A servo motor's rotor shaft is also its output. Stations run from the flange face, positive toward the driven machine.

- Output end: 38 k6, from 0 to +80 mm, with a 10 x 8 x 70 mm key and an M12 centre thread.
- Seal lip for a 40 mm shaft, between -8 and -15 mm.
- Front bearing, locating: bore 40 mm, from -20 to -38 mm. Rear bearing: bore 30 mm, from -305 to -321 mm.
- Rotor core: four packets, bore 49.97 mm, from -85 to -245 mm, pushed on from the front and driven by two 6 mm keys.
- An 8 mm ring at each end of the core: bore 48.96 mm in front, 50.96 mm behind.
- Sensor hub: bore 22 mm, 12 mm deep, stopped at -332 mm, held by an M6 screw and clocked to the rotor by a 4 mm pin.
- Loads: 2,000 N across at +40 mm, and 111 N m. Speed: 2,000 rpm.
- 3,000 a year.

Three pressed parts must pass over each other's seats without scoring them. The seats therefore step up from the front: 49 mm for the front ring, 50 mm for the core, 51 mm for the rear ring, which stops on a 58 mm collar.

The front bearing sits between a 48 mm shoulder and a circlip groove, 37.5 mm across. That groove is the weakest place near the load: 2,000 x 60 = 120 N m of bending gives 23 MPa, and the peak torque adds 11 MPa of shear. C45 carries that without hardening.

The front bearing reaches its seat over the seal's track. At the journal's 40.01 mm the track would be 0.01 mm larger than the bearing's nominal bore, and the bearing could score it. From -1 mm to the circlip groove the shaft is therefore ground to 39.95 mm, within 0.02 mm either way. The smallest bore, 39.988 mm, then passes with at least 0.018 mm to spare, and the size still suits the seal. At 2,000 rpm the lip rubs at 4.2 m/s and would wear a groove into soft C45; seal practice asks for 55 HRC at that speed. The track is therefore induction-hardened to 55 HRC, from -7 to -16 mm, before it is ground.

The shaft is turned from both ends, and the journals and seats are ground between centres. All three keyways and the pin hole lie in one line and are cut in one set-up, so the sensor hub is true to the rotor's poles. The 22 mm tail is 11 mm long, 1 mm less than the hub's bore, so the hub meets the shoulder first.

The model, in CadQuery:

```python
"""Shaft."""

import math
import cadquery as cq

SEAM = 0.5  # chamfer on the two bearing shoulders
LEAD_IN = 0.8
FRONT_BEARING = (40, 80, 18)  # 6208, locating
REAR_BEARING = (30, 62, 16)  # 6206, floating
FRONT_BEARING_X, REAR_BEARING_X = -20, -305  # their front faces
CAP_X = FRONT_BEARING_X - FRONT_BEARING[2]
CIRCLIP_GROOVE_D = 37.5
CIRCLIP_GROOVE_W = 1.85
SEAL_TRACK_D = 39.95  # +-0.02, so that the front bearing passes freely; induction-hardened to 55 HRC from -7 to -16, then ground
CORE_X, CORE_L = -85, 160
CORE_END_X = CORE_X - CORE_L
ROTOR_SEAT_D = 50
ROTOR_KEY_W, ROTOR_KEY_L, ROTOR_KEYWAY_DEPTH, ROTOR_KEY_XS = 6, 70, 3.5, (-121, -205)  # DIN 6885 A 6 x 6 x 70
BALANCE_T = 8
FRONT_RING_SEAT_D = 49
REAR_RING_SEAT_D = 51
SHAFT_END_D, SHAFT_END_L, K_FIT = 38, 80, 0.01
KEY_W, KEY_H, KEY_L, KEYWAY_DEPTH, KEY_X = 10, 8, 70, 5, 41
KEY_PRESS = 0.03  # P9
CENTRE_THREAD, CENTRE_DEPTH, CENTRE_MOUTH_D = 12, 28, 18
FRONT_SHOULDER_D, COLLAR_D, COLLAR_L, REAR_SHOULDER_D = 48, 58, 8, 37
SEAT_X, COLLAR_X, SEAT_LEAD = CORE_X + BALANCE_T + 2, CORE_END_X - BALANCE_T, 1.5
TAIL_D, TAIL_PLAY, TAIL_X = 22, 0.02, -343  # seat of the feedback hub
TAIL_THREAD, TAIL_DEPTH, TAIL_MOUTH_D = 6, 14, 8
HUB_X = -332
HUB_PIN_D, HUB_PIN_L, HUB_PIN_DEPTH, HUB_PIN_X = 4, 8, 5, HUB_X - 3
PITCH = {2.5: 0.45, 3: 0.5, 4: 0.7, 5: 0.8, 6: 1, 8: 1.25, 12: 1.75}
TAP_DRILL = {2.5: 2.05, 3: 2.5, 4: 3.3, 5: 4.2, 6: 5, 8: 6.8, 12: 10.2}


def slope(length, degrees):
    return length * math.tan(math.radians(degrees))


def half_section(outline):
    """The outline to revolve about z, from (diameter, z)."""
    return cq.Workplane("XZ").polyline([(d / 2, z) for d, z in outline]).close()


def drill_depth(d, tapped):
    """A blind hole is drilled two pitches deeper than its thread."""
    return tapped + 2 * PITCH[d]


def blind_thread(d, depth, mouth_d):
    """A tapped blind hole with a conical mouth that goes down from z = 0."""
    core, floor = TAP_DRILL[d], -drill_depth(d, depth)
    return half_section([
        (0, 0), (mouth_d, 0), (d, -slope((mouth_d - d) / 2, 60)), (d, -depth),
        (core, -depth), (core, floor), (0, floor - slope(core / 2, 20)),
    ]).revolve(360, (0, 0, 0), (0, 1, 0))


FRONT_JOURNAL_D, REAR_JOURNAL_D = FRONT_BEARING[0] + K_FIT, REAR_BEARING[0] + K_FIT
TAIL_SEAT_D = TAIL_D - TAIL_PLAY
KEYWAYS = [  # station, floor above the axis, and the key's width and length; all lie in line with the hub's pin
    (KEY_X, SHAFT_END_D / 2 - KEYWAY_DEPTH, KEY_W, KEY_L),
    *((x, ROTOR_SEAT_D / 2 - ROTOR_KEYWAY_DEPTH, ROTOR_KEY_W, ROTOR_KEY_L) for x in ROTOR_KEY_XS)]
HUB_PIN_FLOOR = TAIL_D / 2 - HUB_PIN_DEPTH
SHAFT_FRONT = [  # from the shaft end to the collar
    (SHAFT_END_D - 2, SHAFT_END_L), (SHAFT_END_D + K_FIT, SHAFT_END_L - 1), (SHAFT_END_D + K_FIT, 0),
    (SEAL_TRACK_D - 0.8, 0), (SEAL_TRACK_D, -1), (SEAL_TRACK_D, FRONT_BEARING_X + CIRCLIP_GROOVE_W / 2),
    (FRONT_JOURNAL_D, FRONT_BEARING_X + CIRCLIP_GROOVE_W / 2), (FRONT_JOURNAL_D, CAP_X),  # the circlip groove takes away this step
    (FRONT_SHOULDER_D - 1, CAP_X), (FRONT_SHOULDER_D, CAP_X - SEAM), (FRONT_SHOULDER_D, SEAT_X + SEAT_LEAD),
    (FRONT_RING_SEAT_D, SEAT_X), (FRONT_RING_SEAT_D, CORE_X), (ROTOR_SEAT_D, CORE_X - SEAT_LEAD), (ROTOR_SEAT_D, CORE_END_X),
    (REAR_RING_SEAT_D, CORE_END_X - SEAT_LEAD), (REAR_RING_SEAT_D, COLLAR_X), (COLLAR_D, COLLAR_X)]
SHAFT_REAR = [  # from the tail to the collar
    (TAIL_SEAT_D - 2 * LEAD_IN, TAIL_X), (TAIL_SEAT_D, TAIL_X + LEAD_IN), (TAIL_SEAT_D, HUB_X),
    (REAR_JOURNAL_D - 1, HUB_X), (REAR_JOURNAL_D, HUB_X + 1), (REAR_JOURNAL_D, REAR_BEARING_X),
    (REAR_SHOULDER_D - 1, REAR_BEARING_X), (REAR_SHOULDER_D, REAR_BEARING_X + SEAM), (REAR_SHOULDER_D, COLLAR_X - 3 * COLLAR_L),
    (COLLAR_D, COLLAR_X - COLLAR_L)]

shaft = half_section(
    [(0, SHAFT_END_L), *SHAFT_FRONT, *SHAFT_REAR[::-1], (0, TAIL_X)]
).revolve(360, (0, 0, 0), (0, 1, 0))

circlip_groove = (
    cq.Workplane("XY", origin=(0, 0, FRONT_BEARING_X))
    .circle(FRONT_SHOULDER_D / 2)
    .circle(CIRCLIP_GROOVE_D / 2)
    .extrude(CIRCLIP_GROOVE_W)
)
shaft = shaft.cut(circlip_groove)

for x, floor, width, length in KEYWAYS:
    keyway = (
        cq.Workplane(cq.Plane(origin=(0, floor, x), xDir=(0, 0, 1), normal=(0, 1, 0)))
        .slot2D(length - KEY_PRESS, width - KEY_PRESS)
        .extrude(KEY_H)
    )
    shaft = shaft.cut(keyway)

hub_pin_hole = (
    cq.Workplane(cq.Plane(origin=(0, HUB_PIN_FLOOR, HUB_PIN_X), xDir=(0, 0, 1), normal=(0, 1, 0)))
    .circle(HUB_PIN_D / 2)
    .extrude(HUB_PIN_L)
)
shaft = shaft.cut(hub_pin_hole)

shaft = shaft.cut(
    blind_thread(CENTRE_THREAD, CENTRE_DEPTH, CENTRE_MOUTH_D).translate((0, 0, SHAFT_END_L))
)
shaft = shaft.cut(
    blind_thread(TAIL_THREAD, TAIL_DEPTH, TAIL_MOUTH_D)
    .rotate((0, 0, 0), (1, 0, 0), 180)
    .translate((0, 0, TAIL_X))
)

result = shaft
```
